A robot's wrist needs a housing for one joint, with a side port that plugs onto the link before it. The joint's axis and the port's axis cross at right angles, and that point is the datum. Along the joint's axis, in mm, sit a lip seal 80 across, up to -50; an output bearing 70 across, -50 to -33.5; a gear ring 70 across, -12 to -4.5; a motor stator 72 across, 7.5 to 17.5; and a plate 84 across, from 18 up. Bearing and gear ring each take twelve M3 screws on a 62 circle, the plate takes three on a 78 circle, and an M5 set screw holds the stator. A cap with a gasket closes the top, on a sloping rim that crosses the axis at 35 and rises toward the port. At the other end the next link's face turns at -55, and the housing must stay clear of it. The port's face is 80.2 from the datum. It receives a 78 spigot, 10.5 long, with six radial M3 screws and a 2.5 pin, under a rubber band 10 wide and 2 thick. Cables pass from joint to port. The gear's peak torque is 107 N m, splashes occur, and 50 housings are made a year.

A barrel and a port that blend into each other would waste a large block if milled, and 50 a year do not pay for a die. I sand-cast it in A356, with a cored port, then bore the seats, drill in a jig and paint.

The barrel is 90 mm outside. A web between -33.5 and -12 mm, bored to 54 mm, separates bearing and gear ring and takes the M3 threads of both. Above the stator the wall is 3 mm.

The port is bored to 78 mm, and its band seat is 86 mm across. That 4 mm ring takes the gear's torque as bending: 107 N m over 20,200 mm³ is about 5 MPa, before the screw holes.

Cables pass through a 15 mm window from the barrel into the port. A threaded hole behind the port reaches the stator with a set screw. The top rim slopes by 15°.

The part in build123d (millimetres):

```python
"""Wrist 2 housing."""

from dataclasses import dataclass, replace
from functools import cache
from math import radians, tan
from build123d import *

PITCH = {2.5: 0.45, 3: 0.5, 4: 0.7, 5: 0.8, 6: 1, 8: 1.25, 10: 1.5, 12: 1.75}
CLEARANCE = {2.5: 2.9, 3: 3.4, 4: 4.5, 5: 5.5, 6: 6.6, 8: 9, 10: 11}
SUNK_HEAD = 2.24  # ISO 10642: head over thread diameter
SUNK_BELOW = 0.3
LENGTHS = (6, 8, 10, 12, 16, 20, 25, 30, 35, 40, 45, 50, 55, 60, 70, 80)
DRILL_POINT = 140
LEAD_IN = 0.5
SEAT_PRESS = 0.01
BONDED_JOURNAL = 0.02  # ground so far under its bearing's bore, for retaining compound
BAND_STRETCH = 0.02


@dataclass(frozen=True)
class Size:
    """One size of joint. Z is its axis, with the cap up and the output down; its port opens along +X at z = 0."""

    name: str
    d: float  # housing
    out: float  # centre to the output seam
    port: float  # centre to the port's face
    wall: float
    blend: float  # between port and barrel
    rim: float  # height of the slanted rim on the axis
    top: float  # crown of the cap
    band: tuple  # seam band: width, thickness
    spigot: float
    seam: tuple  # seam screws: thread, count, length; locating pin
    seal: tuple  # bore, outside, width
    cross: tuple  # crossed roller bearing: bore, inner ring, outside, width
    cross_circle: float  # the screws of its outer ring
    flange: tuple  # screws: thread, circle
    gear: tuple  # catalogue size, circular spline: outside, width; length; cup
    gear_screws: tuple  # thread, circle
    boss: tuple  # flexspline boss: outside, thickness, thread, circle
    boss_pins: tuple  # its two dowels: diameter, circle
    ball: tuple  # sealed rotor bearing: name, bore, inner ring, outside, width
    stator: tuple  # outside, bore, stack, end winding
    circlip: tuple  # DIN 471: groove, thickness
    rotor_bore: float
    tube: tuple  # wire tube: outside, bore
    brake_r: float
    star_arm: float  # width of the brake star's arms, taken on the axis
    post_r: float
    board_d: float
    window: tuple  # cable window: diameter, height
    torque: tuple  # N m: motor, joint rated, joint peak
    speed: float
    amps: float  # rms in a phase, at peak torque and 80% through the gear
    kv: float  # the winding: rpm for each volt of crest between two leads
    lead_d: float  # a phase lead
    brake_spring: float  # N; the star then slips at three times what arm and payload drive back through the gear
    grams: tuple  # gear, crossed roller bearing, motor

    r = property(lambda j: j.d / 2)
    inner_r = property(lambda j: j.r - j.wall)
    play = property(lambda j: 0.08 if j.spigot > 80 else 0.06)
    band_bore = property(lambda j: round((j.d - 2 * j.band[1]) * (1 - BAND_STRETCH)))
    spigot_bore = property(lambda j: j.spigot - 4 * j.seam[0])
    mouth_z = property(lambda j: -j.out + 1 + j.seal[2])
    cross_z = property(lambda j: j.mouth_z + j.cross[3])
    spline_z = property(lambda j: j.cover_z - j.gear[2])
    cover_z = property(lambda j: j.cross_z + j.gear[3])
    front_z = property(lambda j: j.cover_z + 2.5)
    cover_top = property(lambda j: j.front_z + j.ball[4])
    stack_z = property(lambda j: j.cover_top + 1 + j.stator[3])
    seat_z = property(lambda j: j.stack_z + j.stator[2] + 0.5)
    star_z = property(lambda j: j.seat_z + j.stator[3] + 1)
    deck_z = property(lambda j: j.star_z + STAR_T + 3)
    rear_z = property(lambda j: j.deck_z + 0.8)
    deck_top = property(lambda j: j.deck_z + PLATE_T)
    hub_top = property(lambda j: j.rear_z + j.ball[4] + PRELOAD_T + 1.5)
    ring_z = property(lambda j: (j.hub_top + 0.5, j.hub_top + 1 + RING_T))
    ring_d = property(lambda j: j.ball[3] + 6)
    spacers = property(lambda j: (15 if j.heavy else 12, 8))  # under and over the drive board
    board_z = property(lambda j: j.deck_top + j.spacers[0])
    boss_z = property(lambda j: j.board_z + BOARD_T + j.spacers[1])
    plate_r = property(lambda j: (j.stator[0] / 2 + j.inner_r) / 2)
    heavy = property(lambda j: j.amps > CONTACT_AMPS)
    bus_wires = property(lambda j: 3 if j.heavy else 2)  # wires and contacts to a pole: 25.5 A for the arm's 20, 17 A for the wrists' 13.5
    shaft_bore = property(lambda j: j.tube[0] + 1.5)
    tube_seat = property(lambda j: j.tube[0] - 1)
    journals = property(lambda j: (j.ball[1] + SEAT_PRESS, j.ball[1] - BONDED_JOURNAL))  # front, rear
    ring_seat = property(lambda j: j.ball[1] - 1)
    pilot_top = property(lambda j: j.cross_z + 3)
    brake_seat = property(lambda j: j.ball[1] + 3)
    clamp_circle = property(lambda j: j.ball[3] + 10)
    port_depth = property(lambda j: j.band[0] + 0.5)
    seam_z = property(lambda j: (1 - j.band[0]) / 2)
    dish_z = property(lambda j: -j.out + j.seam_z + j.seam[0] / 2 + 1)


SMALL = Size("Wrist", d=90, out=55, port=64.9, wall=3, blend=9, rim=35, top=61, band=(10, 2), spigot=78, seam=(3, 6, 10, 2.5),
             seal=(72, 80, 4), cross=(16, 48, 70, 16.5), cross_circle=62, flange=(5, 32), gear=(20, 70, 7.5, 29, 51), gear_screws=(3, 62), boss=(32, 4, 5, 24), boss_pins=(3, 27),
             ball=(6803, 17, 19.9, 26, 5), stator=(72, 44, 10, 3.5), circlip=(19, 1.2), rotor_bore=25, tube=(12, 9),
             brake_r=26, star_arm=7, post_r=33, board_d=80, window=(15, 26), torque=(0.7, 55, 107), speed=180, amps=8, kv=69, lead_d=1.8, brake_spring=170, grams=(260, 290, 230))
SMALL_LONG = replace(SMALL, port=80.2)  # wrist 2 has the longer port
CONTACT_AMPS = 8.5  # what a Micro-Fit contact bears
RIM_SLANT = 15
SEAM_GAP = 0.8
PORT_LEDGE = 4
GEAR_SCREWS = 12
STAR_T = 1.5
PLATE_T = 5
RING_T = 2.5
BOARD_T = 1.6
PRELOAD_T = 1
STATOR_SCREW = (5, 10)
PLATE_ANGLE = 90


def half_section(*corners):
    """A sketch in the XZ plane through corners (r, z), to revolve about Z. A third number chamfers its corner."""
    points = []
    for k, (r, z, *chamfer) in enumerate(corners):
        here = Vector(r, z)
        neighbours = (corners[k - 1], corners[(k + 1) % len(corners)])
        points += [here + (Vector(*n[:2]) - here).normalized() * chamfer[0] for n in neighbours] if chamfer else [here]
    with BuildSketch(Plane.XZ) as sketch:
        Polygon(*points, align=None)
    return sketch.sketch


def sink(*outline):
    """Cuts a hole of this outline (diameter, depth) down from each current location."""
    points = [(0, 0, -outline[0][1]), *((d / 2, 0, -depth) for d, depth in outline)]
    points += [(0, 0, -outline[-1][1])] if outline[-1][0] else []
    add(Solid.revolve(Face(Wire.make_polygon(points)), 360, Axis.Z), mode=Mode.SUBTRACT)


def hole(d, depth):
    sink((d, 0), (d, depth))


def cross_hole(d, depth):
    """A hole into a round wall."""
    sink((d, -1), (d, depth))


def blind(d, depth, core):
    """A blind hole that is tapped or reamed to `depth`; the drill goes further and leaves its point."""
    end = depth + max(3 * (d - core), 1)
    sink((d, 0), (d, depth), (core, depth), (core, end), (0, end + core / 2 / tan(radians(DRILL_POINT / 2))))


def tapped(m, engaged):
    """A blind thread for a screw that goes in so far."""
    blind(m, engaged + 2 * PITCH[m], round(m - PITCH[m], 1))


def countersunk(m, depth):
    mouth = SUNK_HEAD * m + 2 * SUNK_BELOW
    sink((mouth + 0.4, -0.2), (CLEARANCE[m], (mouth - CLEARANCE[m]) / 2), (CLEARANCE[m], depth))


def length_for(grip, m, engaged=1.4):
    """The stock length of a screw that passes `grip` and then goes so many diameters into its thread."""
    return next(n for n in LENGTHS if n >= grip + engaged * m)


DOWN = Rot(180, 0, 0)


def circle_of(d, count, z, start=0, down=False):
    """Places on a bolt circle, facing up or down."""
    return [Rot(0, 0, start + 360 * k / count) * Pos(d / 2, 0, z) * (DOWN if down else Pos()) for k in range(count)]


def radial(angle, r, z):
    """A place on a round wall, facing out."""
    return Rot(0, 0, angle) * Pos(r, 0, z) * Rot(0, 90, 0)


def seam_places(j, r):
    """The screws of a seam whose face is z = 0, at radius r."""
    return [radial(360 * (k + 0.5) / j.seam[1], r, j.seam_z) for k in range(j.seam[1])]


def pin_slot(j):
    """The outline of the slot in a port's face, and its depth."""
    with BuildSketch() as slot:
        with Locations(Rot(0, 0, 360 / j.seam[1]) * Pos((j.spigot / 2 + j.r - j.band[1]) / 2, 0)):
            Rectangle(j.r - j.band[1] - j.spigot / 2 + 8, j.seam[3] + 0.1)
    return slot.sketch, j.seam[3] / 2 + 0.5 - j.seam_z


def port_face(reach):
    return Pos(reach, 0, 0) * Rot(0, 90, 0)


def cut_port(j, face):
    width, seat = j.band[0], j.r - j.band[1]
    with Locations(face):
        add(Solid.revolve(half_section((seat, -width), (j.r + 8, -width), (j.r + 8, 0), (seat, 0)).face(), 360, Axis.Z), mode=Mode.SUBTRACT)
        sink((j.spigot + 2 * LEAD_IN, 0), (j.spigot, LEAD_IN), (j.spigot, j.port_depth))
    through = seat - j.spigot / 2 + 1
    with Locations([face * p for p in seam_places(j, seat)]):
        countersunk(j.seam[0], through)
    outline, depth = pin_slot(j)
    extrude(face * outline, -depth, mode=Mode.SUBTRACT)


def rim_plane(j, above=0):
    return (Plane.XY.offset(j.rim).rotated((0, -RIM_SLANT, 0))).offset(above)


def crease(part):
    """The edges where a port meets its barrel."""
    return part.edges().filter_by(lambda e: e.geom_type not in (GeomType.LINE, GeomType.CIRCLE))


@cache
def housing_body(j):
    """Barrel and port, blended, and longer than the housing at all three ends."""
    with BuildPart() as part:
        Cylinder(j.r, 2 * j.d, rotation=(0, 0, 180))
        with BuildSketch(Plane.YZ):
            with Locations(Rot(0, 0, 90)):
                Circle(j.r - 1)
        extrude(amount=j.d)
        fillet(crease(part), j.blend)
    return part.part


@cache
def port_room(j):
    """The cored room behind the port, round the barrel's wall."""
    with BuildPart() as part:
        with BuildSketch(Plane.YZ.offset(round(0.74 * j.r))):
            Circle(j.spigot / 2 - PORT_LEDGE)
        extrude(amount=j.d)
        Cylinder(j.r + 0.5, j.d, rotation=(0, 0, 180), mode=Mode.SUBTRACT)
    return part.part


def housing_bore(j):
    """From the output end: seats of seal and crossed roller bearing, web, seats of gear, stator and rear plate."""
    web, lead = j.gear[4] / 2 + 1.5, LEAD_IN
    seal, cross, gear, stator = j.seal[1] / 2, j.cross[2] / 2, j.gear[1] / 2, j.stator[0] / 2
    winding = [(gear, j.cover_top, lead), (stator - 1.5, j.cover_top), (stator - 1.5, j.stack_z)] if stator - gear > 2 else [(gear, j.stack_z)]
    return [(seal + lead, SEAM_GAP - j.out), (seal, SEAM_GAP - j.out + lead), (seal, j.mouth_z), (cross, j.mouth_z, lead), (cross, j.cross_z), (web, j.cross_z),
            (web, j.spline_z), (gear, j.spline_z), *winding, (stator, j.stack_z), (stator, j.seat_z, lead), (j.inner_r, j.seat_z), (j.inner_r, j.top)]


def gear_holes(j, z):
    return circle_of(j.gear_screws[1], GEAR_SCREWS, z, 180 / GEAR_SCREWS)


def gear_screw(j):
    m = j.gear_screws[0]
    return length_for(j.cover_top - m - j.spline_z, m, 1.5)


def cross_holes(j, z):
    return circle_of(j.cross_circle, GEAR_SCREWS, z, down=True)


def cross_grip(j):
    """From the sunk heads in the output bearing's outer ring to the housing's web."""
    return j.cross[3] - j.gear_screws[0] - 1


def cross_screw(j):
    return length_for(cross_grip(j), j.gear_screws[0], 1.5)


def stator_screw(j, r):
    """It is reached through the port."""
    return radial(0, r, j.stack_z + j.stator[2] / 2)


def plate_holes(j, z):
    return circle_of(2 * j.plate_r, 3, z, PLATE_ANGLE)


def plate_screw(j):
    return length_for(j.deck_top - j.seat_z, 3)


@cache
def make_housing(j):
    with BuildPart() as part:
        add(housing_body(j))
        split(bisect_by=Plane.XY.offset(SEAM_GAP - j.out))
        split(bisect_by=Plane.YZ.offset(j.port), keep=Keep.BOTTOM)
        split(bisect_by=rim_plane(j), keep=Keep.BOTTOM)
        add(port_room(j), mode=Mode.SUBTRACT)
        revolve(half_section((0, SEAM_GAP - j.out), *housing_bore(j), (0, j.top)), Axis.Z, mode=Mode.SUBTRACT)
        cut_port(j, port_face(j.port))
        with Locations(radial(0, j.r + 1, j.window[1])):
            hole(j.window[0], j.wall + 3)
        m = j.gear_screws[0]
        with Locations(gear_holes(j, j.spline_z)):
            tapped(m, gear_screw(j) - j.cover_top + m + j.spline_z)
        with Locations(cross_holes(j, j.cross_z)):
            tapped(m, cross_screw(j) - cross_grip(j))
        with Locations(stator_screw(j, j.r + 0.5)):
            cross_hole(STATOR_SCREW[0], j.r + 1.5 - j.stator[0] / 2)
        with Locations(plate_holes(j, j.seat_z)):
            tapped(3, plate_screw(j) - j.deck_top + j.seat_z)
    return part.part


result = make_housing(SMALL_LONG)
```
